Two skin electrodes sit in windows of a rigid arm socket, against the forearm muscles. Each needs a holder that lets it follow the skin as the muscle swells and keeps sweat from getting behind it.

The electrode is 27 x 18 mm with 3 mm corner radii, and 9.5 mm deep. Its window measures 31.6 x 22.6 mm with 5.3 mm corners, in a wall 2.5 mm thick. Behind the window is a shelf, 5.35 mm outward from the electrode's skin face. A pocket in the shelf, 27.5 x 18.5 mm, takes the electrode's back and leaves 0.25 mm free behind it. The skin face must stand about 1 mm proud of the holder so that contact is sure. The holder touches skin for 16 hours a day. A technician should be able to push an electrode out and fit another. 400 holders a year.

The holder has to be soft, kind to skin and tight on both faces, so I make it a plain silicone frame that needs no glue. A flat ring can be cut from sheet, which saves a mould at 400 a year.

The seal comes from squeeze. The opening is 26.6 x 17.6 mm, 0.2 mm smaller than the electrode on every side. The outside is 32 x 23 mm, 0.2 mm larger than the window on every side. Between them lies a 2.7 mm band of rubber, which gives when the muscle pushes. It gives only 0.25 mm outward before the electrode's back meets the pocket's floor. The skin face then still stands about 1 mm proud, so contact holds, but from there on the skin has to yield and not the electrode. A forearm muscle swells by a millimetre or so, so as drawn the electrode can't follow it, and that need is missed. The pocket in the shelf must be 0.75 mm deeper, which leaves over 1 mm of plastic behind it. The electrode then has 1 mm to give: its face stands 1.25 mm proud at rest, and still 0.25 mm when the muscle has pushed it right back. The holder itself stays as it is.

I take 4 mm sheet. Resting close to the shelf, it fills the 2.5 mm wall and still leaves the electrode's face about 1.25 mm proud toward the skin. The corners follow the electrode's radii at constant width, so the squeeze stays even round them. Both faces are flat, so it can't be fitted the wrong way up.

The model, in CadQuery:

```python
"""Electrode mount."""

import cadquery as cq

ELECTRODE = (27, 9.5, 18)
ELECTRODE_R = 3
MOUNT_WALL, MOUNT_Y, MOUNT_GRIP = 2.5, (-3.5, 0.5), 0.2  # a silicone frame round each electrode, squeezed by MOUNT_GRIP inside and outside


def electrode_block(grow):
    return (
        cq.Workplane("XY")
        .rect(ELECTRODE[0] + 2 * grow, ELECTRODE[2] + 2 * grow)
        .extrude(MOUNT_Y[1] - MOUNT_Y[0])
        .edges("|Z")
        .fillet(ELECTRODE_R + grow)
    )


def make_electrode_mount():
    """Holds an electrode in its window, lets it follow the skin, and keeps sweat out of the pocket behind it."""
    return electrode_block(MOUNT_WALL).cut(electrode_block(-MOUNT_GRIP))


result = make_electrode_mount()
```
